- The part carries the work in a milling machine and slides ±813 mm along x. Datum: its middle, level with the tops of its carriages.
- Work face 190 mm up, with T-slots for 16 mm at 125 mm pitch along x. The spindle reaches 1,626 mm in x and 1,016 mm in y, and should reach the whole face.
- Four M12-tapped ball carriages, 97 x 120 mm, at x ±440, y ±290.
- Ball nut housing, 75 x 208 mm, at x 104.5, y 0, level 0; 24.9 kN along x, on the screw's axis 105 mm below.
- A telescopic cover at each end, 856 mm wide, is fixed to the machine at x ±1,882. Shut, it is 509 mm long.
- Cable chain end at x -98, y -146, level 0. Apron sheets at y ±438; a drip gutter under the edge. Three M6 tie mounts for oil lines at x 0, y -146, -111 and 146, level 72.
- Load: 17.8 kN down and 8 kN of cutting force.
- Coolant and chips. 40 a year.

Forty a year of a large ribbed part suit GJL-300 cast round foam patterns. Seats, slots and top are then machined.

- **Top 1,626 x 914 mm:** the spindle reaches both ends and passes both long edges.
- **Plate 73 mm thick:** the T-slots take 28 mm and leave 45. With 17.8 kN in the middle, spread along the 1,090 mm body, the plate between the ribs sees 17,800 x 580 / 4 / (1,090 x 45² / 6) = 7 N/mm².
- **Two long ribs, 30 mm thick, at y ±290:** they stand right over the carriages. Feet 25 mm thick take the M12 screws down into them.
- **Body ends at x ±545:** at the end of travel this leaves 1,882 - 545 - 813 = 524 mm for a cover that needs 509. The plate overhangs the covers.
- **Nut pad 35 mm thick:** a 20 mm cross rib between the long ribs and two ribs along x hang it from the plate. The cross rib alone would be too weak: the thrust acts square to it, 105 mm below the pad, so where it meets the plate it would see 24,900 x (105 + 117) / (550 x 20² / 6) = 151 N/mm², over the 140 or so that GJL-300 stands in reversed bending. The ribs along x take the thrust edge on. They are 25 mm thick, at y ±85, right over the housing's screws, from x 60 to x 240 and as deep as the cross rib: 24,900 x 222 / (2 x 25 x 180² / 6) = 20 N/mm².
- **Small ribs and a boss** carry the aprons and the cable chain.

CAD program (build123d, mm):

```python
"""Table."""

import math
from build123d import *

UP, DOWN, RIGHT, LEFT, BACK, FRONT = (0, 0, 1), (0, 0, -1), (1, 0, 0), (-1, 0, 0), (0, 1, 0), (0, -1, 0)
BOTH = (1, -1)
CUT = Mode.SUBTRACT
SKETCH_PLANES = {"X": (Plane.YZ, RIGHT), "Y": (Plane.XZ, BACK), "Z": (Plane.XY, UP)}
CLEARANCE = {3: 3.4, 4: 4.5, 5: 5.5, 6: 6.6, 8: 9, 10: 11, 12: 13.5, 16: 17.5, 24: 26}
G1_8, G1_4, G3_8, G1_2 = 9.73, 13.16, 16.66, 20.96  # pipe threads, ISO 228
PITCH = {3: 0.5, 4: 0.7, 5: 0.8, 6: 1, 8: 1.25, 10: 1.5, 12: 1.75, 16: 2, 24: 3, G1_8: 0.907, G1_4: 1.337, G3_8: 1.337, G1_2: 1.814}
CAP_HEAD = {4: (7, 4, 3), 5: (8.5, 5, 4), 6: (10, 6, 5), 8: (13, 8, 6), 10: (16, 10, 8), 12: (18, 12, 10), 16: (24, 16, 14), 24: (36, 24, 19)}


class FEED_CHAIN:
    room_h, room_w, high, wide, radius, pitch, lanes = 25, 38, 35, 54, 85, 46, [0]


CHAIN_FOOT = 5
CHAIN_END_XS = (-55, 20)
CHAIN_LANE = 146
CHAIN_START = 240
SPINDLE_Y = 1300
TABLE_TOP = 1050
X_TRAVEL = 1626
X_SEAT = 800
WALL = 25
RIB = 20
SPOT_FACE = 4
BLOCK_H = 60
BLOCK_HOLES = (80, 100)
PAD = 10
SCREW_DROP = 45
BRACKET_AXIS = 100
NUT_HOME = 55
NUT_HOUSING_L = 75
LINE_TIE_Z = 142
SADDLE_HALF = 1880
TABLE_L, TABLE_W, TABLE_H, TABLE_PLATE, TABLE_BODY = 1626, 914, TABLE_TOP - X_SEAT - BLOCK_H, 73, 545
SLOTS, SLOT_PITCH, SLOT_W, SLOT_HEAD_W, SLOT_HEAD_H, SLOT_DEEP = 7, 125, 16, 28, 11, 28
GUTTER_T = 3
TABLE_APRON_Y = 440
TABLE_APRON_T = 2
COVER_T = 2
X_COVER_Z = 812


class X_COVER:
    name, boxes, length, lap, half, side, rise = "X cover", 5, 441, 17, 428, 76, 22
    span, drop, ears, foot, grows = SADDLE_HALF + COVER_T - TABLE_BODY, 46, True, False, False


def frame(origin, z=UP, x=RIGHT):
    return Plane(origin, x_dir=x, z_dir=z).location


def point(at, p=(0, 0, 0)):
    """A point of the frame at, in the frame that holds it."""
    return tuple(round(v, 10) for v in (at * Pos(*p)).position)


def direction(at, way):
    return tuple(round(a - b, 10) for a, b in zip(point(at, way), point(at)))


def grid(xs, ys, zs):
    return [(x, y, z) for x in xs for y in ys for z in zs]


def pair(half, middle=0):
    return (middle - half, middle + half)


def spaced(first, last, count):
    return [first + (last - first) * k / (count - 1) for k in range(count)]


def tan(angle):
    return math.tan(math.radians(angle))


def oblong(u0, u1, v0, v1, r=0):
    return [(u0, v0, r), (u1, v0, r), (u1, v1, r), (u0, v1, r)]


def symmetric(half):
    """An outline from its right half."""
    return half + [(-p[0], *p[1:]) for p in reversed(half) if p[0]]


def outline(points):
    """A sketch through corners (u, v) or (u, v, radius)."""
    corners = []
    for before, here, after in zip(points[-1:] + points[:-1], points, points[1:] + points[:1]):
        p, r = Vector(here[:2]), here[2] if len(here) > 2 else 0
        a, b = (Vector(before[:2]) - p).normalized(), (Vector(after[:2]) - p).normalized()
        half = math.radians(a.get_angle(b)) / 2
        corners.append([p + a * (r / math.tan(half)), p + (a + b).normalized() * (r / math.sin(half) - r), p + b * (r / math.tan(half))] if r else [p])
    edges = []
    for corner, following in zip(corners, corners[1:] + corners[:1]):
        if len(corner) == 3:
            edges.append(Edge.make_three_point_arc(*corner))
        if (corner[-1] - following[0]).length > 1e-6:
            edges.append(Edge.make_line(corner[-1], following[0]))
    return Face(Wire(edges))


def extrusion(axis, points, start, end):
    plane, way = SKETCH_PLANES[axis]
    return Solid.extrude(Pos(Vector(way) * start) * plane.location * outline(points), Vector(way) * (end - start))


def prism(axis, points, *spans, mode=Mode.ADD):
    """Extrudes an outline along X (y, z), Y (x, z) or Z (x, y) over each span (from, to)."""
    add([extrusion(axis, points, *span) for span in spans], mode=mode)


def blocks(*extents, r=0, axis="Z", mode=Mode.ADD):
    """Boxes (x0, x1, y0, y1, z0, z1), their edges along the axis rounded by r."""
    k = 2 * "XYZ".index(axis)
    add([extrusion(axis, oblong(*e[:k], *e[k + 2:], r), *e[k:k + 2]) for e in extents], mode=mode)


def core_size(d, pitch):
    """The stock drill for a thread."""
    return round(d - pitch, 1) if d - pitch <= 13 else round(2 * (d - pitch)) / 2


def drill_point(d, depth, angle=140):
    return [(d / 2, depth), (0, depth + d / 2 * tan(90 - angle / 2))]


def tapped_end(d, depth, pitch):
    return [(d / 2, depth), (core_size(d, pitch) / 2, depth), *drill_point(core_size(d, pitch), depth + 2 * pitch)]


def drills(profile, way, spots):
    drill = Solid.revolve(Plane.XZ.location * outline(profile), 360, Axis.Z)
    return [Plane(p, z_dir=way).location * drill for p in spots]


def tapped(d, depth, way, *spots, pitch=None):
    add(drills([(0, 0), (d / 2, 0), *tapped_end(d, depth, pitch or PITCH[d])], way, spots), mode=CUT)


class ScrewSet:
    """What Screws makes."""

    def placed(self, at):
        return Screws(self.head, self.d, self.length, self.grip, direction(at, self.way), [point(at, p) for p in self.spots], self.sunk)


def Screws(head, d, length, grip, way, spots, sunk=0):
    """A set of like screws. spots lie under the heads, way is where they point, grip is what they clamp, sunk a counterbore's depth."""
    made = ScrewSet()
    made.head, made.d, made.length, made.grip, made.way, made.spots, made.sunk = head, d, length, grip, way, spots, sunk
    return made


def screw_holes(at, *sets, clearance=CLEARANCE):
    """Drills the piece that stands in the frame at: clearance within the screws' grip, tapped two pitches past their tips beyond it."""
    tools = []
    for s in sets:
        s = s.placed(at.inverse())
        clear, seat = clearance[s.d] / 2, CAP_HEAD[s.d][0] / 2 + 1
        mouth = [(0, -s.sunk), (seat, -s.sunk), (seat, 0)] if s.sunk else [(0, 0)]
        tools += drills([*mouth, (clear, 0), (clear, s.grip), (s.d / 2, s.grip), *tapped_end(s.d, s.length + 2 * PITCH[s.d], PITCH[s.d])], s.way, s.spots)
    add(tools, mode=CUT)


TABLE = Pos(0, SPINDLE_Y, X_SEAT + BLOCK_H)


class X_FEED:
    name, at, travel, nut = "X", frame((1010, SPINDLE_Y, X_SEAT - SCREW_DROP), LEFT, FRONT), X_TRAVEL, NUT_HOME + X_TRAVEL / 2
    gauge, rail_length, rail_middle, block_middle, block_half, bed, slide, relief = 290, 2780, 1010, 1010, 440, "saddle", "table", 72


SLIDE_FACE = SCREW_DROP + BLOCK_H
NUT_HOUSING_SCREWS = Screws("Cap", 12, 45, 25, BACK, grid(pair(85), [SLIDE_FACE - 25], (16, NUT_HOUSING_L - 16)), SPOT_FACE)


def block_places(feed):
    """Each block has its oil inlet toward the slide's middle."""
    return [feed.at * frame(p, BACK, UP if p[2] < feed.block_middle else DOWN) for p in grid(pair(feed.gauge), [SCREW_DROP], pair(feed.block_half, feed.block_middle))]


def line_mounts(feed):
    """Tie mounts under the slide, for the oil lines to the blocks of each side."""
    return {f"{feed.name} way oil {k}": feed.at * frame((x, SLIDE_FACE + feed.relief, feed.nut + LINE_TIE_Z), FRONT) for k, x in enumerate(pair(CHAIN_LANE), 1)}


def mount_holes(at, mounts):
    for mount in mounts.values():
        tapped(6, 12, direction(at.inverse() * mount, DOWN), point(at.inverse() * mount))


class Carrier:
    """A drag chain in its place: origin in its bend, x toward the bend, z toward the moving run. runs: fixed and moving. side: -1 if it is held from inside the loop."""

    def ends(self):
        reach = self.chain.radius + self.side * (self.chain.high / 2 + CHAIN_FOOT)
        return [self.at * frame((-run, 0, s * reach), (0, 0, -s * self.side)) for run, s in zip(self.runs, (-1, 1))]

    def screws(self):
        return [chain_screws(self.chain).placed(at) for at in self.ends()]


def chain_screws(chain):
    return Screws("Button", 6, 16, CHAIN_FOOT, DOWN, grid((-8, -22), [0], [CHAIN_FOOT]) if chain is FEED_CHAIN else grid([-15], pair(24), [CHAIN_FOOT]))


def feed_carrier(feed):
    """It lies beside the ball screw, under the slide."""
    run = math.ceil(feed.travel / 4 / FEED_CHAIN.pitch) * FEED_CHAIN.pitch
    carrier = Carrier()
    carrier.name, carrier.chain, carrier.runs, carrier.side = feed.name, FEED_CHAIN, (run, run), 1
    carrier.at = feed.at * frame((CHAIN_LANE, (SLIDE_FACE - BRACKET_AXIS - PAD) / 2, feed.nut + CHAIN_START + run), BACK, UP)
    return carrier


def block_screws(grip):
    return Screws("Cap", 12, grip + 20, grip, DOWN, grid(pair(BLOCK_HOLES[0] / 2), pair(BLOCK_HOLES[1] / 2), [BLOCK_H + grip]))


def slide_screws(feed, grip):
    """What holds a slide to its four blocks and its nut housing."""
    return [*(block_screws(grip).placed(at) for at in block_places(feed)), NUT_HOUSING_SCREWS.placed(feed.at * Pos(0, 0, feed.nut))]


def cover_screws(cover):
    """At the slide and at the fixed end. A cover's x runs from the slide's face, its z up from its open side."""
    if cover.ears:
        near = [Screws("Button", 6, 16, COVER_T, (0, -side, 0), [(-12, side * cover.half, cover.side - 14)]) for side in BOTH]
    else:
        near = [Screws("Button", 6, 16, COVER_T, LEFT, [(COVER_T, y, cover.side + cover.rise * (1 - abs(y) / cover.half) + 22) for y in (-365, -225, 225, 365)])]
    if cover.foot:
        return near, Screws("Button", 6, 16, COVER_T, DOWN, grid([cover.span + 18], pair(260), [COVER_T - cover.drop]))
    return near, Screws("Button", 6, 16, COVER_T, LEFT, grid([cover.span], pair(260), [12 - cover.drop]))


X_COVERS = [frame((side * TABLE_BODY, SPINDLE_Y, X_COVER_Z), UP, (side, 0, 0)) for side in BOTH]
TABLE_GRIP = 25
GUTTER_AT = TABLE * frame((0, 0, TABLE_H - TABLE_PLATE - GUTTER_T), DOWN)
TABLE_APRONS = [TABLE * Rot(0, 0, turn) * Pos(0, -TABLE_APRON_Y, TABLE_H - TABLE_PLATE - GUTTER_T) for turn in (0, 180)]
GUTTER_SCREWS = Screws("Button", 6, 16, GUTTER_T, DOWN, grid(spaced(-760, 760, 3), pair(448), [0])).placed(GUTTER_AT)
TABLE_APRON_SCREWS = Screws("Button", 6, 16, TABLE_APRON_T, BACK, grid((-TABLE_BODY + 12.5, 0, TABLE_BODY - 12.5), [0], [-22]))
X_CARRIER = feed_carrier(X_FEED)
TABLE_MOUNTS = {**line_mounts(X_FEED), "table rib": line_mounts(X_FEED)["X way oil 2"] * Pos(-35, 0, 0)}


def chain_boss(carrier, at, high):
    with Locations(at.inverse() * carrier.ends()[1]):
        blocks((CHAIN_END_XS[0], CHAIN_END_XS[1] + 5, *pair(25), -high, 0), r=10)


def t_slot(top=TABLE_H):
    neck, floor = TABLE_H - SLOT_DEEP + SLOT_HEAD_H, TABLE_H - SLOT_DEEP
    return symmetric([(SLOT_HEAD_W / 2, floor), (SLOT_HEAD_W / 2, neck), (SLOT_W / 2, neck), (SLOT_W / 2, top)])


def table_casting():  # it is lifted by eye bolts in its T-slots
    under = TABLE_H - TABLE_PLATE
    nut_x, flank = point(X_FEED.at, (0, 0, X_FEED.nut + NUT_HOUSING_L / 2))[0], TABLE_APRON_Y - TABLE_APRON_T
    with BuildPart() as table:
        blocks((*pair(TABLE_L / 2), *pair(TABLE_W / 2), under, TABLE_H))
        blocks(*((*pair(TABLE_BODY), *pair(15, y), PAD, under) for y in pair(X_FEED.gauge)),  # ribs and pads
               *((s * (TABLE_BODY - WALL), s * TABLE_BODY, *pair(X_COVER.half - COVER_T), 0, under) for s in BOTH),
               *((*pair(RIB / 2, x), *pair(X_FEED.gauge), PAD, under) for x in (-nut_x, nut_x)),
               *((nut_x - 45, nut_x + 135, *pair(WALL / 2, y), PAD, under) for y in pair(85)),  # lead the thrust from the nut's pad into the plate
               *((*pair(WALL / 2, x), *pair(flank), under - 45, under - GUTTER_T - 2) for x, _, _ in TABLE_APRON_SCREWS.spots),
               (*pair(WALL / 2), *pair(X_COVER.half - COVER_T), under - 45, under),
               (*pair(45, nut_x), *pair(110), 0, 35),
               *((s * (X_FEED.block_half - 70), s * TABLE_BODY, *pair(70, y), 0, TABLE_GRIP) for s in BOTH for y in pair(X_FEED.gauge)))
        blocks(*((s * (TABLE_BODY - WALL), s * TABLE_BODY, -210, 210, -20, 35) for s in BOTH), r=15, axis="X", mode=CUT)
        chain_boss(X_CARRIER, TABLE, under)
    return table.part


with BuildPart() as table:
    add(table_casting())
    with GridLocations(0, SLOT_PITCH, 1, SLOTS):
        prism("X", t_slot(), pair(TABLE_L / 2), mode=CUT)
    mount_holes(TABLE, TABLE_MOUNTS)
    screw_holes(TABLE, *slide_screws(X_FEED, TABLE_GRIP), X_CARRIER.screws()[1], GUTTER_SCREWS, *(TABLE_APRON_SCREWS.placed(at) for at in TABLE_APRONS), *(s.placed(at) for at in X_COVERS for s in cover_screws(X_COVER)[0]))

result = table.part
```
